- One tooth's winding in a three-phase servo motor. Four in series make a phase; with twelve to a motor, 240,000 are needed a year.
- Flux: the tooth carries a peak of 0.47 mWb from the rotor, and a phase must link 51 mWb.
- Current: 5.6 A continuous, 17 A peak, in a 200 V system. Insulation class F.
- Datum: the core's front end face, and radii from the motor's axis.
- Core: 53.9 mm long. At both ends a saddle 6.7 mm wide, with 1.8 mm corner radii, stands 4.2 mm above it. For winding, the core is opened out straight, with its teeth 21.2 mm apart, which leaves 6.2 mm between full coils for the 2 mm needle; then it is closed.
- Radial room: 25.98 to 36.57 mm. Each side may reach the middle of its slot, 15° from the tooth's centre, less 0.4 mm for the film, or 0.8 mm at radii below 30.8 mm, where one flap of the film is tucked under the other.
- Both ends go to a board that lies from 62.9 to 64.5 mm. Its holes follow the coil.

The turns follow from the flux: 51 / (4 · 0.47) = 27. Enamelled copper of 1 mm is laid round the tooth by needle. It carries 5.6 / 0.785 = 7.1 A/mm².

At a pitch of 1.05 mm, ten places fit the radial room. The slot narrows towards the bore, so the upper layers get shorter: 10, 8, 5 and 5 places. The outermost wire reaches 7.5 mm from the tooth's middle, inside the 15° line.

The turns lie flat over the saddles and bend round their corners. Each turn steps to its next place at the front end only, so 28 places hold 27 turns and the rear end stays tidy for the board.

Both leads stand up at the rear, 11.3 mm above the core, and so pass right through the board. They start and finish near the yoke, at radii where the board has room.

The model, in FreeCAD:

```python
"""Stator coil. One enamelled wire. Each turn steps to its next place at the front end; both leads stand out at the rear."""

import FreeCAD as App
import Part
from FreeCAD import Vector
from math import cos, radians, sin, sqrt

SHEET, SHEETS = 0.35, 154  # the dies count sheets out to the stack's height, within 0.2; drawn without their varnish
STACK = SHEET * SHEETS
WIRE, WIRE_PITCH, FIRST_TURN_R = 1, 1.05, 36  # the pitch holds the enamel
LAYERS = [range(0, 10), range(8, 0, -1), range(2, 7), range(5, 0, -1)]  # places along the tooth: 27 turns
SADDLE_W, SADDLE_H, SADDLE_R = 6.7, 4.2, 1.8  # the bobbin under the end turns
LEAD_H = 11.3
TURNS = [(layer, place) for layer, places in enumerate(LAYERS) for place in places]


def turn_at(layer, place):
    """Where a turn lies beside its tooth: along the radius, and across."""
    return FIRST_TURN_R - place * WIRE_PITCH, (SADDLE_W + WIRE) / 2 + layer * WIRE_PITCH


def turn_radius(layer):
    return SADDLE_R + WIRE / 2 + layer * WIRE_PITCH


def line(start, end):
    return Part.LineSegment(start, end).toShape()


def quarter_arc(start, end, centre):
    middle = centre + (start + end - centre * 2) * sqrt(0.5)
    return Part.Arc(start, middle, end).toShape()


COIL_START = (FIRST_TURN_R, -turn_at(*TURNS[0])[1])

flat, front, rear = SADDLE_W / 2 - SADDLE_R, SADDLE_R - SADDLE_H, STACK + SADDLE_H - SADDLE_R
path = []
for this, following in zip(TURNS, TURNS[1:]):
    (x0, y0), (x1, y1), r = turn_at(*this), turn_at(*following), turn_radius(following[0])
    climb, last = y1 - y0, following == TURNS[-1]
    down_end = Vector(x0, -y0, front - climb)
    across_start, across_end = Vector(x0, -flat, front - r), Vector(x0, flat, front - r)
    path.append(line(Vector(x0, -y0, STACK + LEAD_H if this == TURNS[0] else rear), down_end))
    path.append(quarter_arc(down_end, across_start, Vector(x0, -flat, front - climb)))
    path.append(line(across_start, across_end))
    helix = [Vector(x0 + (x1 - x0) * a / 90, flat + r * sin(radians(a)), front - r * cos(radians(a))) for a in range(0, 91, 9)]
    step = Part.BSplineCurve()
    step.interpolate(Points=helix, InitialTangent=Vector(0, 1, 0), FinalTangent=Vector(0, 0, 1))
    path.append(step.toShape())
    up_end = Vector(x1, y1, STACK + LEAD_H if last else rear)
    path.append(line(helix[-1], up_end))
    if not last:
        across_start, across_end = Vector(x1, flat, rear + r), Vector(x1, -flat, rear + r)
        path.append(quarter_arc(up_end, across_start, Vector(x1, flat, rear)))
        path.append(line(across_start, across_end))
        path.append(quarter_arc(across_end, Vector(x1, -y1, rear), Vector(x1, -flat, rear)))

profile = Part.Wire([Part.makeCircle(WIRE / 2, Vector(*COIL_START, STACK + LEAD_H))])
coil = Part.Wire(path).makePipeShell([profile], True, False)

result = coil
Part.show(result)
```
